A welded battery tray is bolted to two cross tubes of a welded chassis, which lie between the tray's ends. Neither weldment comes out exact, so the gap at each bolt has to be filled.

- Datum: the axis of a level M8 bolt.
- On one side is the flat tray end. On the other is the round head of a threaded insert, 16 mm across with a 9.1 mm bore.
- The gap is 2 mm as designed, and 0.5 to 4 mm in practice.
- The filler goes in from above with the bolt already in place but loose, and must stay there while the bolt is tightened.
- The cross tube's face reaches 20 mm above and below the axis; stay within it.
- Clamping force: 8 kN.
- Road splash and wet grass.
- 40 a year, in mixed thicknesses.

The bolt is already in place, so the shim needs an open slot rather than a hole. The slot is 8.4 mm wide and opens downward. Its round end hangs on the bolt. A taller top is easier to hold, but one of 17 mm above the axis, with legs of 14 mm below, puts the centre of mass 3.2 mm above the axis: a knock or the turning bolt can then swing the shim over, slot upward, and it drops off. So the top rises only 10 mm above the axis and the legs reach 19 mm below it, with the slot open at full width to their ends. The centre of mass hangs 3.2 mm below the axis, and the legs end 1 mm short of the tube's lower edge.

The outline is 24 × 29 mm. It covers the insert's 16 mm head on both sides of the slot. The fingers hold the top end only on the way down; once seated, it lies in the gap 10 mm below the tube's top. It stands 13 mm above the tube when the legs meet the bolt, which is enough to guide them over it. About 104 mm² of the head still bears, so 8 kN gives 77 MPa, which stainless 304 takes without yielding.

Stainless also needs no coating, which would creep under the clamp and loosen the bolt. The standard shim is 2 mm thick. The same laser outline is cut from other sheets between 0.5 and 4 mm.

The part in FreeCAD (millimetres):

```python
"""Tray shim. Hangs on a bolt between the tray's end and its rivet nut"""

import FreeCAD as App
import Part
from FreeCAD import Vector

TRAY_SHIM_T = 2

shim = Part.makeBox(24, 29, TRAY_SHIM_T, Vector(-12, -19, 0))  # the long legs keep its weight below the bolt
upright = [e for e in shim.Edges if abs(e.CenterOfMass.z - TRAY_SHIM_T / 2) < 1e-6]
shim = shim.makeFillet(2, upright)

# slot for the bolt, open at the bottom
a, b = Vector(-4.2, -24, 0), Vector(4.2, -24, 0)
c, d = Vector(4.2, -0.2, 0), Vector(-4.2, -0.2, 0)
slot = Part.Wire([
    Part.LineSegment(a, b).toShape(),
    Part.LineSegment(b, c).toShape(),
    Part.Arc(c, Vector(0, 4, 0), d).toShape(),
    Part.LineSegment(d, a).toShape(),
])
shim = shim.cut(Part.Face(slot).extrude(Vector(0, 0, TRAY_SHIM_T)))

result = shim
Part.show(result)
```
